A hand lever inside a meter box turns three switching rotors through 90 degrees. Positions are from its axis and the box's centre, seen from the front.

- Two steel brackets, 2.5 mm thick with 12.3 mm holes, carry it 78 mm left and right of centre.
- The rotors lie between them, within 69 mm of centre, and must turn with it. They and both brackets are threaded on from the left; their bores can follow your section.
- The lever must not shift sideways. A terminal stands 104 mm to the left.
- Dry, the rotors need up to 31 N m. A gloved hand may need 200 N at most.
- Stops 112 mm right of centre meet the handle, hanging down and pointing forward.
- Down, the handle must fit behind a cover 65 mm in front of the axis. Raised, it must make shutting that cover impossible.
- Keep the hand away from live lugs, guarded out to 81 mm right. The box's wall is at 161 mm.
- 20,000 a year.

Shaft and handle are one bent steel rod, 12 mm thick, so no joint has to carry the torque. The handle's end lies 200 mm below the axis and 48 mm forward, an arm of 206 mm. Dry, the hand force is 31 / 0.206 = 150 N. Half that arm would need 300 N.

The handle first runs straight down, 112 mm right of centre, where the rod itself meets the stops. It is then cranked outward and forward. Its end lies 128 mm right of centre, clear of the guarded lugs and still 27 mm from the box's wall.

Hanging, the rod stays about 11 mm behind the cover. Raised, it points 200 mm forward, far past the cover's place, so the box cannot be shut.

A flat milled 3 mm deep, from the left end to 70 mm right of centre, drives all three rotors and lets them slide on. Two cross holes take 3 mm pins, one on each side of the left bracket, and these stop sideways movement. The rod is zinc plated.

The model, in OpenSCAD:

```openscad
// Lever.

$fn = 128;

SHAFT_D = 12;
SHAFT_FLAT = 3;
SHAFT_END = -88;
HANDLE_X = 112;
HANDLE_R = 24;
CRANK_Y = -55;
HANDLE_END = [128, -200, 48];  // cranked away from the lugs; 60 N greased, 150 N dry
SUPPORT_X = 78;
SUPPORT_T = 2.5;
RETAINERS = [for (s = [-1, 1]) s * (SUPPORT_T / 2 + 1.8) - SUPPORT_X];
FLAT_END = SUPPORT_X - 8;
CHAMFER = 1;
eps = 0.01;

// the crank's last leg, its angle to -y and the length that the bend takes from each leg
LEG = HANDLE_END - [HANDLE_X, CRANK_Y, 0];
CRANK_ANGLE = acos(-LEG[1] / norm(LEG));
CRANK_TANGENT = HANDLE_R * tan(CRANK_ANGLE / 2);

// bar along +z, chamfered at its free end
module bar(length) {
    rotate_extrude()
        polygon([
            [0, -eps],
            [SHAFT_D / 2, -eps],
            [SHAFT_D / 2, length - CHAMFER],
            [SHAFT_D / 2 - CHAMFER, length],
            [0, length]
        ]);
}

module bend(angle) {
    rotate_extrude(angle = angle)
        translate([HANDLE_R, 0])
            circle(d = SHAFT_D);
}

module crank() {
    translate([HANDLE_X, CRANK_Y, 0])
        rotate([0, -atan2(LEG[2], LEG[0]), 0]) {
            translate([HANDLE_R, CRANK_TANGENT, 0])
                rotate([0, 0, 180])
                    bend(CRANK_ANGLE);
            rotate([0, 0, CRANK_ANGLE])
                translate([0, -CRANK_TANGENT, 0])
                    rotate([90, 0, 0])
                        bar(norm(LEG) - CRANK_TANGENT);
        }
}

difference() {
    union() {
        translate([HANDLE_X - HANDLE_R, 0, 0])
            rotate([0, -90, 0])
                bar(HANDLE_X - HANDLE_R - SHAFT_END);
        translate([HANDLE_X - HANDLE_R, -HANDLE_R, 0])
            bend(90);
        translate([HANDLE_X, -HANDLE_R + eps, 0])
            rotate([90, 0, 0])
                cylinder(d = SHAFT_D, h = -HANDLE_R - CRANK_Y - CRANK_TANGENT + 2 * eps);
        crank();
    }

    // a flat drives the rotors, instead of swaged keys
    translate([SHAFT_END - eps, -SHAFT_D / 2 - eps, -SHAFT_FLAT - SHAFT_D])
        cube([FLAT_END - SHAFT_END + eps, SHAFT_D + 2 * eps, SHAFT_D]);

    for (x = RETAINERS)
        translate([x, 0, 0])
            cylinder(r = 1.5, h = SHAFT_D + 2, center = true);
}
```
